- Job: wall off the bay round a hot, removable block in a mains bench heater. A 20 ml spill with the block in place must stay in the bay.
- Datum: centre of the heater plate's underside, z up, y to the rear.
- Plate: 146 × 95 × 10 mm, corners R2. A groove 3 mm deep runs round its edge from z 3 to 5.5.
- Block: same outline, 34 mm high, standing on the plate.
- Case deck above: opening about 150 × 99 mm. A bead 1.5 mm wide under it runs round a 160 × 109 mm inner outline. Its tip is at z 31.3 at y 0 and rises 2.5° to the rear. The deck goes on later and hides the joint.
- Steel tray outside: 159 × 108 mm inside, rim at z 24.
- Plate about 120 °C in use and 150 °C in a fault; deck below 60 °C.
- Wiped with water or 70% ethanol.
- 1,500 a year.

The boot has to seal to a hot plate and a cool deck while carrying little heat between them. Silicone of 50 Shore A takes the 150 °C and stretches about 3.5% to pass over the plate.

- **Foot:** a 3 mm tongue reaches 2 mm into the 2.5 mm groove, which pinches it by 0.5 mm. It needs no clamp or glue.
- **Wall:** 3 mm thick and 2.5 mm from the block, so drips off the deck's edge land inside. It clears the tray by 1 mm. From the plate it conducts about 0.2 × 0.0015 / 0.024 × 60 = 0.75 W.
- **Depth:** 20 ml stands 20,000 / 1,216 = 16 mm deep round the block. The flange's top is 24 mm above the tongue at its lowest, in front.
- **Flange:** it slopes 2.5° like the bead, which therefore presses it 0.75 mm all round. It overhangs the wall by 4 mm, so it can bend under the bead.

Compression moulding suits this even section. The mould parts under the flange, keeping flash off its sealing top.

CAD program (build123d, mm):

```python
"""Boot."""

from math import cos, radians, sin, tan
from build123d import *

DEPTH = 201
WALL = 3
DRAFT = 3
SEAM_Z = 25.5
CREASE_Z = 45.5
SLOPE = 45
DECK_Z = 70.5
DECK_RISE = 2.5
LEAN = tan(radians(DRAFT))
CREASE_Y = -DEPTH / 2 + (CREASE_Z - SEAM_Z) * LEAN
DECK_Y = CREASE_Y + (DECK_Z - CREASE_Z) / tan(radians(SLOPE))
DECK = Plane((0, DECK_Y, DECK_Z), (1, 0, 0), (0, -sin(radians(DECK_RISE)), cos(radians(DECK_RISE))))
BLOCK_AT = (-44.5, 1)
BLOCK = (146, 95)
BLOCK_Z = 82
BLOCK_R = 2
BLOCK_H = 34
PLATE_T = 10
PLATE_Z = BLOCK_Z - BLOCK_H - PLATE_T
BOOT_WALL, BOOT_GAP, BOOT_FLANGE, TONGUE = 3, 2.5, 9.5, 2
GROOVE_UP = 3
GROOVE_W = 2.5
BEAD_H = 1.5
BEAD_PRESS = 0.75
BEAD_Z = DECK_Z - WALL - BEAD_H + (BLOCK_AT[1] - DECK_Y) * tan(radians(DECK_RISE))


def round_block(out, mode=Mode.ADD):
    """Sketches the block's outline, grown by out."""
    return RectangleRounded(BLOCK[0] + 2 * out, BLOCK[1] + 2 * out, BLOCK_R + max(out, 0), mode=mode)


BOOT_FOOT = GROOVE_UP + (GROOVE_W - BOOT_WALL) / 2
BOOT_MOUTH = Plane((0, 0, BEAD_Z + BEAD_PRESS - PLATE_Z), (1, 0, 0), DECK.z_dir)

with BuildPart() as boot:
    with BuildSketch(Plane.XY.offset(BOOT_FOOT)):
        round_block(BOOT_GAP + BOOT_WALL)
    extrude(amount=BLOCK_H)
    fillet(boot.edges().group_by(Axis.Z)[0], 2)
    split(bisect_by=BOOT_MOUTH.offset(-1), keep=Keep.BOTTOM)
    with BuildSketch(BOOT_MOUTH):
        round_block(BOOT_FLANGE)
    extrude(amount=BOOT_WALL, dir=(0, 0, -1))
    for z, out in (BOOT_FOOT, -TONGUE), (BOOT_FOOT + BOOT_WALL, BOOT_GAP):
        with BuildSketch(Plane.XY.offset(z)):
            round_block(out)
        extrude(amount=BLOCK_H, mode=Mode.SUBTRACT)
    fillet(boot.faces().filter_by(Plane.XY).sort_by(Axis.Z)[-1].outer_wire().edges(), 1)

result = boot.part
```
